We need the short post that anchors a wheel spring's screw and stops the wheel from dropping too far. It stands on a 3 mm chassis plate with a 6.6 mm hole on the post's axis. Its top must be 24 mm above the plate.

From above, an 8 mm shoulder screw sits on the post; its M6 thread reaches 11 mm down. A steel tail, 16 mm wide with a 10.5 mm eye, moves up and down round that shoulder and lands on the post when the robot is lifted.

The screw pulls up with at most 105 N, and the landing tail presses with about 40 N. Quantity is 4,000 a year, for a dusty indoor deck.

The tail's eye sets the diameter. A 16 mm post, less its 0.5 mm chamfer, leaves a flat ring 2.25 mm wide under the 10.5 mm eye, and is as wide as the tail itself. Forces are small, so drawn 6061-T6 bar serves at its stock diameter, and only the ends need turning.

One M6 thread runs right through. The shoulder screw takes 11 mm from the top. An M6 x 12 screw from under the chassis takes 9 mm from below, so 4 mm stays free between their tips. A through thread also makes the post the same either way up.

Both ends are faced to the 24 mm length, which fixes the wheel's lower stop, and chamfered 0.5 mm.

CAD program (OpenSCAD, mm):

```openscad
// Spring post.

$fn = 96;

PLATE_T = 3;
LEAD_IN = 0.5;
WHEEL_D = 100;
AXLE_Z = WHEEL_D / 2;
AXLE_FLATS = 10;
CHASSIS_Z = 23;
BASE_Z = CHASSIS_Z + PLATE_T;
CLAMP_Z = AXLE_Z + AXLE_FLATS / 2;
SWING_DROP = 5;
SPRING_POST_D = 16;
POST_H = CLAMP_Z - SWING_DROP - BASE_Z;
eps = 0.01;

module chamfered_cylinder(r, h, c) {
    hull() {
        cylinder(r = r - c, h = h);
        translate([0, 0, c])
            cylinder(r = r, h = h - 2 * c);
    }
}

difference() {
    chamfered_cylinder(SPRING_POST_D / 2, POST_H, LEAD_IN);
    translate([0, 0, -eps])
        cylinder(r = 3, h = POST_H + 2 * eps);  // M6
}
```
